- Job: hold 96 separate liquid samples, 200 µl each and at least 300 µl to the brim, for reading by light from above or below. Used once.
- Datum: centre of the footprint, on the resting plane.
- Nests and carriers: footprint 127.76 x 85.48 mm, height 14.35 mm, both ±0.25; foot flange 2.41 ±0.38 mm high, ledge 1.27 mm or more.
- Pipettes: 12 x 8 wells at 9 mm pitch, the first at x -49.5, y +31.5; undersides at least 1 mm up.
- Lids: made for bodies of 122.5 to 124.5 x 80.5 to 82.3 mm.
- Film seals round each mouth.
- Which way round it goes must be plain.
- Identical plates stack on it, set down up to 1 mm off.
- Worst load: 1000 x g, filled, about 630 N in all, held only at the foot.
- -20 to 65 °C, watery samples, sterile.
- 500,000 a year, at low cost.

Most of the 630 N has to reach the foot from wells that hang in mid-air, and the samples must stay visible. One injection moulding in clear medical polystyrene does both without a joint that could leak, and the volume pays for the tool.

A bare 1.5 mm deck would see about 90 MPa, against a strength of 45. Webs 1.2 mm thick therefore tie the wells together down to their floors, and the outer wells meet the deck's margin in a 1.6 mm radius.

The bores are 6.7 mm, drafted by 1.5° and 11.15 mm deep, for 360 µl. Flat 0.8 mm floors are the windows. Rims 0.5 mm high give film a land of 0.65 mm.

A 1.4 mm recess inside the flange sits on the deck of the plate below, and eight 55° ramps guide it there. The wells' undersides are at 2.4 mm, which clears the rims below by 0.5 mm. Two cut corners show which way round it goes.

The model, in build123d:

```python
"""Plate."""

from math import radians, sqrt, tan
from build123d import *

WALL, FLANGE_T = 1.5, 1  # deck and skirt, flange
EDGE_R, ROOT_R = 0.4, 0.3  # outside edges, small inside corners
COVE_R = 0.8  # inside corner of deck and skirt
DRAFT = 1
LENGTH, WIDTH, HEIGHT = 127.76, 85.48, 14.35
CORNER_R = 2.5
FLANGE_H = 2.41
PAD_L = 21  # the interruption, a taller length of flange
SHELF_H = 4.5  # top of the interruptions, and foot of the cut corners
DECK_L, DECK_W = 122.5, 80.5
SKIRT_R, SKIRT_INNER_R = 2, 1.2  # upright corners, at the foot
KEY = 7  # cut corners at H1 and H12, which key a lid and tell where A1 is
RIM_H = 0.5
DECK_Z = HEIGHT - RIM_H
CEILING_Z = DECK_Z - WALL
RECESS_H, STACK_GAP = 1.4, 0.5  # depth, and room between the wells and the rims below
RAMP_T, RAMP_ANGLE, RAMP_X, RAMP_Y = 0.8, 55, 36, 22
RAMP_PLAY = 0.1  # at a ramp's root; the deck's round edge makes it 0.3 a side
COLUMNS, ROWS, PITCH = 12, 8, 9
A1_X, A1_Y = -(COLUMNS - 1) * PITCH / 2, (ROWS - 1) * PITCH / 2
BORE_D, WELL_WALL, WELL_DRAFT = 6.7, 0.9, 1.5  # 360 microlitres to the brim
LEAD_H, LEAD_W = 0.5, 0.2  # lead-in at the mouth, which leaves a land of 0.65 for film
RIM_DRAFT = 5  # a rim narrows upward
WELL_Z = RECESS_H + RIM_H + STACK_GAP  # underside of the wells
FOOT_C = 0.3  # bevel round a well's bottom
FLOOR = 0.8  # thinner than the wall that feeds it
HAUNCH_R = 1.6  # where the outer wells hang on the deck's margin, which carries them all in a spin
ROOT_C = 0.25  # a bevel for a radius at the other roots, which are in compression
WEB_T = 1.2  # webs between neighbouring wells, from the deck down to the floors
GATE_X, GATE_Y = 56.6, 27
GATES = [(-GATE_X, 0), (GATE_X, -GATE_Y), (GATE_X, GATE_Y)]
MARK_D = 4.6  # a pad as high as the rims, on which a valve gate shuts flush
POST_D, POST_L = 4, 7.5
POST_BORE = 2  # cored from below against sink


def lean(height, angle):
    """How far a drafted face moves sideways over a height."""
    return height * tan(radians(angle))


def skirt_plan(grow, corner_r, keyed):
    """The deck's outline, larger by grow all round, with or without its cut corners."""
    with BuildSketch(mode=Mode.PRIVATE) as plan:
        Rectangle(DECK_L + 2 * grow, DECK_W + 2 * grow)
        if keyed:
            chamfer(plan.vertices().group_by(Axis.Y)[0], KEY + grow * (2 - sqrt(2)))
        fillet(plan.vertices(), corner_r)
    return plan.sketch


def base_plan(length, corner_r, inset=0):
    """A length of the footprint, smaller by inset all round."""
    with BuildSketch(mode=Mode.PRIVATE) as plan:
        RectangleRounded(length - 2 * inset, WIDTH - 2 * inset, corner_r)
    return plan.sketch


def tier(plan, height, edge_r):
    """A drafted block on the base plane, with its top edge rounded."""
    with BuildPart(mode=Mode.PRIVATE) as block:
        extrude(plan, height, taper=DRAFT)
        fillet(block.edges().group_by(Axis.Z)[-1], edge_r)
    return block.part


def outside():
    """Skirt and deck, shelves under the cut corners, flange and interruptions, as one block."""
    with BuildPart(mode=Mode.PRIVATE) as block:
        grow = lean(DECK_Z, DRAFT)
        add(tier(skirt_plan(grow, SKIRT_R, keyed=True), DECK_Z, EDGE_R))
        add(tier(skirt_plan(grow, SKIRT_R, keyed=False), SHELF_H, EDGE_R))
        add(tier(base_plan(LENGTH, CORNER_R), FLANGE_H, EDGE_R))
        ledge = block.faces().filter_by(Plane.XY).sort_by(Axis.Z)[1]
        fillet(ledge.inner_wires()[0].edges(), EDGE_R)
        add(tier(base_plan(PAD_L, 2 * EDGE_R), SHELF_H, EDGE_R))
    return block.part


def hollow():
    """The room under the deck, open below, with the stacking recess at its foot."""
    with BuildPart(mode=Mode.PRIVATE) as room:
        grow = lean(DECK_Z, DRAFT) - WALL
        add(tier(skirt_plan(grow, SKIRT_INNER_R, keyed=True), CEILING_Z, COVE_R))
        add(tier(skirt_plan(grow, SKIRT_INNER_R, keyed=False), SHELF_H - FLANGE_T, ROOT_R))
        add(tier(base_plan(PAD_L, EDGE_R, FLANGE_T), SHELF_H - FLANGE_T, ROOT_R))
        add(tier(base_plan(LENGTH, CORNER_R - FLANGE_T, FLANGE_T), RECESS_H, ROOT_R))

        # Stacking ramps, two on each side
        for plane, deck, base, place in ((Plane.YZ, DECK_W, WIDTH, RAMP_X), (Plane.XZ, DECK_L, LENGTH, RAMP_Y)):
            root = deck / 2 + RAMP_PLAY
            toe = root + lean(RECESS_H, 90 - RAMP_ANGLE)
            with BuildSketch(plane.offset(place), plane.offset(-place)):
                Polygon((root, RECESS_H), (toe, 0), (base / 2, 0), (base / 2, RECESS_H), align=None)
                mirror(about=Plane.YZ)
            extrude(amount=RAMP_T / 2, both=True, mode=Mode.SUBTRACT)
    return room.part


def well_r(z):
    """A well's inside radius at height z."""
    return BORE_D / 2 - lean(HEIGHT - z, WELL_DRAFT)


def well_outside(blend, size):
    """A well as a solid: it widens up to the deck, blends into it, and its rim narrows again above."""
    foot, root = [(well_r(z) + WELL_WALL, z) for z in (WELL_Z, CEILING_Z)]
    collar = (root[0] + 1.1 * size, CEILING_Z)  # lies within the deck
    rim_r = BORE_D / 2 + WELL_WALL
    with BuildPart(mode=Mode.PRIVATE) as well:
        with BuildSketch(Plane.XZ) as half:
            Polygon((0, WELL_Z), foot, root, collar, (rim_r, DECK_Z),
                    (rim_r - lean(RIM_H, RIM_DRAFT), HEIGHT), (0, HEIGHT), align=None)
            chamfer(half.vertices().sort_by_distance(foot)[0], FOOT_C)
            blend(half.vertices().sort_by_distance(root)[0], size)
        revolve(axis=Axis.Z)
    return well.part


def well_inside():
    """The room in a well: a lead-in, a drafted bore and a flat floor."""
    foot, lead = [(well_r(z), z) for z in (WELL_Z + FLOOR, HEIGHT - LEAD_H)]
    with BuildPart(mode=Mode.PRIVATE) as well:
        with BuildSketch(Plane.XZ) as half:
            Polygon((0, WELL_Z + FLOOR), foot, lead, (BORE_D / 2 + LEAD_W, HEIGHT), (0, HEIGHT), align=None)
            fillet(half.vertices().sort_by_distance(foot)[0], ROOT_R)
        revolve(axis=Axis.Z)
    return well.part


def haunches():
    """The outward sides of the outer wells, with their large radius under the deck."""
    well = well_outside(fillet, HAUNCH_R)
    with BuildPart(mode=Mode.PRIVATE) as border:
        with GridLocations(PITCH, 2 * A1_Y, COLUMNS, 2):
            add(well)
        with GridLocations(-2 * A1_X, PITCH, 2, ROWS - 2):
            add(well)
        Box(-2 * A1_X, 2 * A1_Y, 3 * HEIGHT, mode=Mode.SUBTRACT)
    return border.part


with BuildPart() as plate:
    add(outside())
    add(hollow(), mode=Mode.SUBTRACT)

    # Gate pads and their posts
    slim, hang = lean(POST_L, DRAFT), (Align.CENTER, Align.CENTER, Align.MAX)
    with Locations(*GATES):
        with Locations((0, 0, HEIGHT)):
            Cone(MARK_D / 2, MARK_D / 2 - lean(RIM_H, RIM_DRAFT), RIM_H, align=hang)
        with Locations((0, 0, CEILING_Z)):
            Cone(POST_D / 2 - slim, POST_D / 2, POST_L, align=hang)
        with Locations((0, 0, HEIGHT - WALL)):
            Cone(POST_BORE / 2 + slim, POST_BORE / 2, POST_L + RIM_H, align=hang, mode=Mode.SUBTRACT)

    # Webs along the rows and the columns
    web_h = CEILING_Z - WELL_Z
    for plane, lines, wells in ((Plane.YZ, ROWS, COLUMNS), (Plane.XZ, COLUMNS, ROWS)):
        with BuildSketch(plane):
            with Locations((0, WELL_Z + web_h / 2)), GridLocations(PITCH, 0, lines, 1):
                Trapezoid(WEB_T, web_h, 90 - DRAFT, rotation=180)
        extrude(amount=(wells - 1) * PITCH / 2, both=True)

    # Wells, whose walls stand above the deck as rims
    add(haunches())
    wall, room = well_outside(chamfer, ROOT_C), well_inside()
    with GridLocations(PITCH, PITCH, COLUMNS, ROWS):
        add(wall)
        add(room, mode=Mode.SUBTRACT)

result = plate.part
```
